Two of these beams carry the moving bridge of a spraying robot, so 120 are needed a year. Lengths run from the drive pulley's axis, heights from the mounting face. End blocks close on the beam at 30 and 510, with M4 screws 11 either side of the middle, 17 high. On it sits a miniature rail, 15 wide, with M3 screws at 40 pitch and its base at 18; the runners are 32 wide and reach 34 high. A 15 mm belt returns beneath, between heights 8 and 11.6. A carriage straddles the beam, leaving 42 in width and height; a saddle 31 wide joins it to the runners through the beam's open top. Feet take M4 screws at 83, 162 and 494 (±9 along, ±8 across), and sensors take M3 at 83 and 491 (±5.25 along) on one side, 9.25 high. The load is 120 N down, in glue mist.

A constant section with a closed belt channel is a job for extrusion: 6063-T6, 40 wide and 41 high, cut to 480 and black anodised.

The returning belt gets its own channel, 28 × 6.5, out of the mist. Above it a 5.5 mm web carries the rail and gives the twelve M3 threads their depth. The rail's seat is 15.2 wide and sunk 3 mm. The die leaves stock there, and milling it gives a straighter seat than the die can. The upper cavity is 34 wide, so the runners pass with 1 mm each side.

A 6 mm floor takes the twelve foot threads, and the 6 mm walls beside the channel take the four for the sensors. The longest span between feet is 332. With I about 75,000 mm⁴ it bends 120 × 332³ / (48 × 69,000 × 75,000) = 0.02 mm.

The part in FreeCAD (millimetres):

```python
"""Y profile."""

import FreeCAD as App
import Part
from FreeCAD import Vector

PITCH = {3: 0.5, 4: 0.7, 5: 0.8, 6: 1, 8: 1.25, 12: 1.75}
WIDTH, CAVITY, CHANNEL = 40, 34, 28
LENGTH = 480
PROFILE_H, LIP_Z, MOUTH_W, FLUTE_Z = 41, 38, 32, (24, 33)
RETURN_Z, RAIL_Z, SHOULDER_Z = (6, 12.5), 18, 21
PORT_Y, PORT_Z, SEAT_SCREW_Y, SIDE_HOLE_Z = 11, 17, 8, 9.25
RAIL_PITCH = 40
RAIL_SEAT_W = 15.2
SKIRT_RELIEF = 3  # the carriage's skirts are relieved by this at their ends, so the far sensor sits as much nearer the drive pulley
AXIS_IN = 30
SENSOR_PITCH = 10.5
FOOT_SCREW_X = 9
Y_FEET = (83, 162, 494)
Y_SENSORS = (Y_FEET[0], Y_FEET[2] - SKIRT_RELIEF)
RIGHT = Vector(1, 0, 0)
LEFT = Vector(-1, 0, 0)
BACK = Vector(0, 1, 0)
ABOVE = Vector(0, 0, 1)
BELOW = Vector(0, 0, -1)


def both(value, middle=0):
    return middle - value, middle + value


def grid(xs, ys, zs):
    """All points that these coordinates give."""
    return [Vector(x, y, z) for x in xs for y in ys for z in zs]


def row(count, pitch, middle=0):
    return [middle + (k - (count - 1) / 2) * pitch for k in range(count)]


def drilled(shape, points, face, d, depth):
    """Holes from points on a face that looks along face."""
    return shape.cut([Part.makeCylinder(d / 2, depth, p, face * -1) for p in points])


def tapped(shape, points, face, m, depth, blind=False):
    shape = drilled(shape, points, face, m, depth)
    if blind:
        shape = drilled(shape, points, face, m - PITCH[m], depth + 2 * PITCH[m])
    return shape


def bar_box(width, low, high, radius=0):
    """A box along the whole profile, its long edges rounded by radius."""
    box = Part.makeBox(LENGTH, width, high - low, Vector(AXIS_IN, -width / 2, low))
    if radius:
        box = box.makeFillet(radius, [e for e in box.Edges if abs(e.Length - LENGTH) < 1e-6])
    return box


def rail_holes():
    return row(int((LENGTH - 14) // RAIL_PITCH) + 1, RAIL_PITCH, AXIS_IN + LENGTH / 2)


def sensor_holes(x):
    return grid(both(SENSOR_PITCH / 2, x), [WIDTH / 2], [SIDE_HOLE_Z])


def profile():
    bar = bar_box(WIDTH, 0, PROFILE_H, 1.5)
    for width, low, high in ((CAVITY, SHOULDER_Z, LIP_Z), (CHANNEL, *RETURN_Z)):
        bar = bar.cut(bar_box(width, low, high, 0.8))
    for width, low in ((MOUTH_W, SHOULDER_Z + 1), (RAIL_SEAT_W, RAIL_Z)):
        bar = bar.cut(bar_box(width, low, low + PROFILE_H))
    for p in grid([AXIS_IN], both(WIDTH / 2 + 0.5), FLUTE_Z):
        bar = bar.cut(Part.makeCylinder(1.5, LENGTH, p, RIGHT))

    bar = tapped(bar, grid(rail_holes(), [0], [RAIL_Z]), ABOVE, 3, RAIL_Z - RETURN_Z[1])
    for x, face in ((AXIS_IN, LEFT), (AXIS_IN + LENGTH, RIGHT)):
        bar = tapped(bar, grid([x], both(PORT_Y), [PORT_Z]), face, 4, 12, blind=True)
    return bar


side_wall = (WIDTH - CHANNEL) / 2

bar = profile()
for x in Y_FEET:
    bar = tapped(bar, grid(both(FOOT_SCREW_X, x), both(SEAT_SCREW_Y), [0]), BELOW, 4, RETURN_Z[0])
for x in Y_SENSORS:
    bar = tapped(bar, sensor_holes(x), BACK, 3, side_wall)

result = bar.removeSplitter()
Part.show(result)
```
